Please design the rear half of a hand pipette's housing, with a rest that lets the pipette hang on the index finger. The finger carries up to 40 N when the thumb presses.

Datum: pipette axis, z = 0 at the housing's lower rim, y to the rear. The front half has 1.5 mm walls and meets yours along these points (y/z/half width): 0/0/12.5, -1.8/32/12.6, -3.8/62/12.2, -0.2/89.5/12.3, 11/101.7/11.9, 28/102.7/10.5, 34.5/101/9.4. Up to z = 89.5 its cross-sections are half ellipses, which reach forward to y = -12.5, -17.2, -19.5 and -19.7 at the first four points.

Inside stands a barrel of Ø16.4. Two barbs on it reach x = ±8.75 at y 0 to 2.8, z 22 to 25, flat in front and sloped behind. A plate round the barrel, at z 53 to 55, reaches y = 12.6, and a gear of Ø15.4 turns on the axis at z 82.7 to 88.3. A flange of Ø17 comes up through the lower rim and sits at z 4 to 6. A 2.2 mm tapping screw comes down at y = 17 from a face at z = 100.8. A cover's latch, 4 mm wide and 3.2 mm from front to back, dips to z = 100.1 at y = 30.8. A 2.5 mm blade must reach an adjuster at z = 34 from behind.

It is wiped with ethanol. Quantity: 50,000 a year.

This is a shell that must locate the front half, hold the barrel and carry a finger. I mould it in PC-ABS with 1.5 mm walls.

Four ribs cross the inside. Their ends stand 3 mm past the joint and tuck inside the front half's wall, which lines up the two skins. The second rib, at z = 23, has a seat of 8.25 mm radius and snaps over the barbs, hooking 0.5 mm in front of each. A boss under z = 100.8 takes the screw in a 1.8 mm pilot.

The finger rest sweeps out of the back to about 50 mm behind the axis. It is hollow as far as 28 mm and solid beyond, because its end is only some 4.4 mm thick and two walls would leave almost no core.

A 3.5 mm port at z = 34 passes the blade. Seven grooves 0.3 mm deep cross the back, and a pocket clears the latch.

The part in FreeCAD (millimetres):

```python
"""Grip."""

import FreeCAD as App
import Part
from FreeCAD import Vector
import math

DRAFT = 0.6
WALL, GROOVE_W, GROOVE_DEPTH = 1.5, 1.8, 0.3
SHOULDER = 89.5
ROWS = [(0, 12.5, 0, -12.5, 12.5, 0), (15, 12.7, -0.3, -14.7, 13.6, 15), (32, 12.6, -1.8, -17.2, 14.4, 32),
        (48, 12.3, -3.3, -18.8, 14.7, 48), (62, 12.2, -3.8, -19.5, 14.7, 62), (76, 12.3, -2.9, -19.7, 15, 74),
        (SHOULDER, 12.3, -0.2, -19.7, 16.8, 84)]
DECK_END = 34.5
HOOK = [(4, 98, 19.5, 90.5, 12.1), (11, 101.7, 22.5, 94.5, 11.9), (20, 103.2, 25, 96.8, 11.3), (28, 102.7, 27.9, 98, 10.5),
        (DECK_END, 101, 33.8, 98.9, 9.4), (41, 98, 39.9, 96.1, 8.3), (45.5, 95, 44.4, 93.5, 6.7), (48, 93, 47.2, 92, 4.8), (49.2, 92, 48.7, 91.4, 2.4)]
BACK_GROOVES = [(79.5, 0.5), (73, -0.7), (66.5, -1.4), (60, -1.6), (53.5, -1.3), (47, -0.8), (40.5, -0.2)]  # height, y
LABEL_TAB = 4
LATCH_Y = 30.8
LATCH_GAP = 1.1
LATCH_T = 1.05
LIP_Z = 105.5
LATCH_Z = 101.7
LATCH_R = LATCH_GAP / 2 + LATCH_T
SCREW_L = 6.5
PILOT_D = 1.8
BOSS_D = 4.4
DECK_SCREW_Y, DECK_BOSS = 17, 100.8
RIB_T, RIBS = 1.1, [(2, 0, 9.4), (23, -0.9, 8.25), (51.5, -3.4, 9), (85, -1.4, 9)]  # height, y of the joint, seat radius
BARB_Z, BARB_X, BARB_L = RIBS[1][0], 8.75, 2.8  # the second rib snaps over two barbs on the barrel
PORT_Z = 34
PORT_D = 3.5


def oval(centre, out, a, b):
    """An ellipse that starts in the direction out, whichever way it is longer."""
    points = [centre + out * (a * math.cos(k * math.pi / 8) / out.Length) + Vector(b * math.sin(k * math.pi / 8), 0, 0)
              for k in range(16)]
    curve = Part.BSplineCurve()
    curve.interpolate(Points=points, PeriodicFlag=True, Parameters=[float(k) for k in range(17)])
    return Part.Wire([curve.toShape()])


def prism(points, direction):
    """A closed polygon, extruded."""
    return Part.Face(Part.makePolygon(points + points[:1])).extrude(direction)


def grip_rows():
    return [(joint, z, back, back_z, w) for z, w, joint, _, back, back_z in ROWS] + HOOK


def front_body(inset=0):
    """The front half's body, or what lies this far under its skin."""
    sections = [oval(Vector(0, joint, z), Vector(0, 1, 0), joint - front - inset, w - inset)
                for z, w, joint, front, _, _ in ROWS]
    return Part.makeLoft(sections, True, False, False, 8)


def back_body(inset=0):
    """Grip and hook in one sweep, or what lies this far under their skin as far as 28 behind the axis."""
    sections = []
    for y, z, back_y, back_z, w in grip_rows()[:len(ROWS) + 4 if inset else None]:
        out = Vector(0, y - back_y, z - back_z)
        sections.append(oval(Vector(0, y, z), out, out.Length - inset, w - inset))
    return Part.makeLoft(sections, True, False, False, 8)


def before_joint(end=DECK_END, shift=0):
    """All that lies on the front half's side of the joint between front half and grip."""
    points = [Vector(-50, y + shift, z - shift) for y, z, *_ in grip_rows()]
    joint = Part.BSplineCurve()
    joint.interpolate(points)
    corners = [Vector(-50, y, z) for y, z in [(90, 60), (90, 160), (-60, 160), (-60, -40), (shift, -40)]]
    border = Part.makePolygon([points[-1]] + corners + [points[0]])
    side = Part.Face(Part.Wire([joint.toShape()] + border.Edges)).extrude(Vector(100, 0, 0))
    return side.cut(Part.makeBox(100, 100, 400, Vector(-50, end, -200)))


def latch_room(top):
    """Room for the label cover's latch"""
    width, depth, height = LABEL_TAB + 0.2, 2 * LATCH_R + 0.2, top - LATCH_Z + LATCH_R + 0.25
    return Part.makeBox(width, depth, height, Vector(-width / 2, LATCH_Y - depth / 2, top - height))


def make_grooves():
    slots = []
    r = GROOVE_W / 2
    for z, y in BACK_GROOVES:
        a, b = Vector(-15, y + r, z - r), Vector(-15, y + 20 - r, z - r)
        c, d = Vector(-15, y + 20 - r, z + r), Vector(-15, y + r, z + r)
        outline = [Part.LineSegment(a, b), Part.Arc(b, Vector(-15, y + 20, z), c),
                   Part.LineSegment(c, d), Part.Arc(d, Vector(-15, y, z), a)]
        slots.append(Part.Face(Part.Wire([e.toShape() for e in outline])).extrude(Vector(30, 0, 0)))
    return Part.makeCompound(slots).cut(back_body(GROOVE_DEPTH))


def make_ribs():
    ribs = []  # their ends locate the front half
    for z, joint, seat in RIBS:
        rib = prism([Vector(-15, joint - 3, z + 0.1), Vector(-15, 25, z - 0.2),
                     Vector(-15, 25, z + RIB_T + 0.2), Vector(-15, joint - 3, z + RIB_T - 0.1)], Vector(30, 0, 0))
        sides = Part.makePolygon([Vector(x, y, z - 1) for x, y in [
            (-seat, 0), (-seat - 0.05, -2), (-seat - 1.4, -7), (seat + 1.4, -7), (seat + 0.05, -2), (seat, 0)]])
        arc = Part.Arc(Vector(seat, 0, z - 1), Vector(0, seat, z - 1), Vector(-seat, 0, z - 1)).toShape()
        opening = Part.Face(Part.Wire(sides.Edges + [arc])).extrude(Vector(0, 0, RIB_T + 2))
        ribs.append(rib.cut(opening))
    barbs = Part.makeBox(2 * BARB_X + 0.1, BARB_L + 0.1, 4, Vector(-BARB_X - 0.05, -0.05, BARB_Z - 2))
    return Part.makeCompound(ribs).cut(barbs)


def make_grip():
    grooves = make_grooves()
    ribs = make_ribs()
    tongues = ribs.common(front_body(WALL + 0.1)).common(before_joint(shift=1))

    boss_r, boss_h = BOSS_D / 2 + 0.1, DECK_BOSS - 87
    boss = Part.makeCone(boss_r, boss_r - boss_h * math.tan(math.radians(DRAFT)), boss_h, Vector(0, DECK_SCREW_Y, 87))
    room = back_body(WALL).cut(ribs).cut(boss)

    grip = back_body()
    for tool in (before_joint(), room, grooves):
        grip = grip.cut(tool)
    grip = grip.fuse(tongues).removeSplitter()
    grip = grip.cut(Part.makeCylinder(PILOT_D / 2, SCREW_L, Vector(0, DECK_SCREW_Y, DECK_BOSS - SCREW_L)))
    grip = grip.cut(latch_room(LIP_Z))
    # calibration port
    port = Part.makeCylinder(PORT_D / 2, 4 * WALL, Vector(0, ROWS[2][4] - 2 * WALL, PORT_Z), Vector(0, 1, 0))
    return grip.cut(port)


result = make_grip()
Part.show(result)
```
